- Carries a force sensor on the last joint of a robot arm, and houses a small circuit board and a tool socket.
- Datum: the wrist's mating face. The wrist's spigot is 75 mm across and 10.5 mm long, with six radial M4 threads 5.5 mm in, at 30° and every 60° on. A 3 mm key pin stands out radially at 0°, 3 mm in.
- A rubber band covers this joint, on 86 mm diameter and 11 mm long.
- The sensor is 70 mm across and seats at 37 mm. On a 60 mm circle it has four M4 threads, at 45° and every 90° on, and a 3 mm pin hole at 0°. Its middle 50 mm moves and must stay free; the screw heads in it end level with the seat, and the sensor's wires leave at its centre.
- The tool flange's rim, 88 mm across, starts at 50.5 mm and must not touch.
- The board is 68 mm across, on three M3 posts on a 58 mm circle, at 90°, 180° and 270°. The socket has an M8x1 thread.
- Load 100 N and 10 N m; IP54.
- 4,000 a year.

This part is two cups back to back: one for the spigot and board, one for the sensor. Both must be coaxial, so it is turned from 6061 and then milled and drilled.

The rear bore is 75 mm across and 32 mm deep. Six countersunk holes take the radial screws, and a 3.2 mm slot fits the key pin, so it goes on at one angle only. A 5 mm partition carries the sensor in a 70 mm seat, 2 mm deep, with four screws from behind and a pin. Inside 50 mm diameter the partition is cut back by 1 mm, so the measuring side and its screw heads can't touch.

A 3 mm skirt runs past the sensor to 49.5 mm and leaves a 1 mm gap for a soft seal. The tool socket screws in at 23 mm, where a flat on the 88 mm body gives it a seat and 4.5 mm of thread.

The part in CadQuery (millimetres):

```python
"""Tool housing."""

import math
import cadquery as cq

EDGE, LEAD = 0.3, 0.5  # broken edges, lead-in chamfers
PILOT_PLAY = 0.02
SOCKET_R, SOCKET_SEAT_R, SOCKET_LONG, SOCKET_SCREWS = 37.5, 43, 11, 6  # screwed wrist connection
SINK_D = 9.6
KEY_PIN = 3
KEY_SLOT = 3.2
KEY_SLOT_DEEP = 6
CLEAR = {3: 3.4, 4: 4.5, 5: 5.5, 6: 6.6, 8: 9}
TOOL_R = 44
TOOL_BODY = 49.5
TOOL_FLOOR, SENSOR_Z, SENSOR_R, SENSOR_OUTER_R = 32, 37, 35, 30
SENSOR_LIVE_R, SENSOR_RELIEF = 25, 1  # the housing keeps clear of the measuring side and its screw heads
TOOL_POST_R = 29
TOOL_WAY_R = 5
TOOL_SOCKET_Z, TOOL_FLAT_X, TOOL_FLAT_WIDE = 23, 42, 14


def chamfered(corners):
    """A closed outline of (r, z); a third number chamfers that corner."""
    points = []
    for before, corner, after in zip(corners[-1:] + corners[:-1], corners, corners[1:] + corners[:1]):
        if len(corner) == 2:
            points.append(corner)
            continue
        for other in before, after:
            share = corner[2] / math.dist(corner[:2], other[:2])
            points.append((corner[0] + share * (other[0] - corner[0]), corner[1] + share * (other[1] - corner[1])))
    return points


def radial_planes(radius, z):
    """The screws of a wrist connection, each with its z outward."""
    planes = []
    for k in range(SOCKET_SCREWS):
        angle = math.radians(360 * (k + 0.5) / SOCKET_SCREWS)
        x, y = math.cos(angle), math.sin(angle)
        planes.append(cq.Plane(origin=(radius * x, radius * y, z), xDir=(0, 0, -1), normal=(x, y, 0)))
    return planes


def tool_housing_profile():
    return [(SOCKET_R, 0, LEAD), (SOCKET_SEAT_R, 0, EDGE), (SOCKET_SEAT_R, SOCKET_LONG), (TOOL_R, SOCKET_LONG),
            (TOOL_R, TOOL_BODY, LEAD), (TOOL_R - 3, TOOL_BODY, EDGE), (TOOL_R - 3, SENSOR_Z + 2), (SENSOR_R + PILOT_PLAY, SENSOR_Z + 2, LEAD),
            (SENSOR_R + PILOT_PLAY, SENSOR_Z), (SENSOR_LIVE_R, SENSOR_Z), (SENSOR_LIVE_R, SENSOR_Z - SENSOR_RELIEF),
            (2 * TOOL_WAY_R, SENSOR_Z - SENSOR_RELIEF, LEAD), (2 * TOOL_WAY_R, TOOL_FLOOR, LEAD), (SOCKET_R, TOOL_FLOOR)]


housing = (
    cq.Workplane("XZ")
    .polyline(chamfered(tool_housing_profile()))
    .close()
    .revolve(360, (0, 0, 0), (0, 1, 0))
    .rotate((0, 0, 0), (0, 0, 1), 180)
)

for plane in radial_planes(SOCKET_SEAT_R, SOCKET_LONG / 2):
    housing = housing.copyWorkplane(cq.Workplane(plane)).pushPoints([(0, 0)]).cskHole(CLEAR[4], SINK_D, 90, depth=8)

# slot for the key pin
housing = housing.cut(
    cq.Workplane("XY", origin=(SOCKET_R + 3, 0, 0)).rect(10, KEY_SLOT).extrude(KEY_SLOT_DEEP)
)

# flat and thread for the M8 tool socket
tool_socket = cq.Workplane("YZ", origin=(TOOL_FLAT_X, 0, TOOL_SOCKET_Z))
housing = housing.cut(tool_socket.rect(TOOL_R, TOOL_FLAT_WIDE).extrude(5))
housing = housing.cut(tool_socket.circle(4).extrude(-8))

# pin, screws and posts through the sensor's seat
floor = cq.Workplane("XY", origin=(0, 0, TOOL_FLOOR))
seat = SENSOR_Z - TOOL_FLOOR
housing = (
    housing
    .cut(floor.pushPoints([(SENSOR_OUTER_R, 0)]).circle(KEY_PIN / 2).extrude(seat))
    .cut(floor.polarArray(SENSOR_OUTER_R, 45, 360, 4).circle(CLEAR[4] / 2).extrude(seat))
    .cut(floor.polarArray(TOOL_POST_R, 90, 180, 3).circle(1.5).extrude(seat))
)

result = housing
```
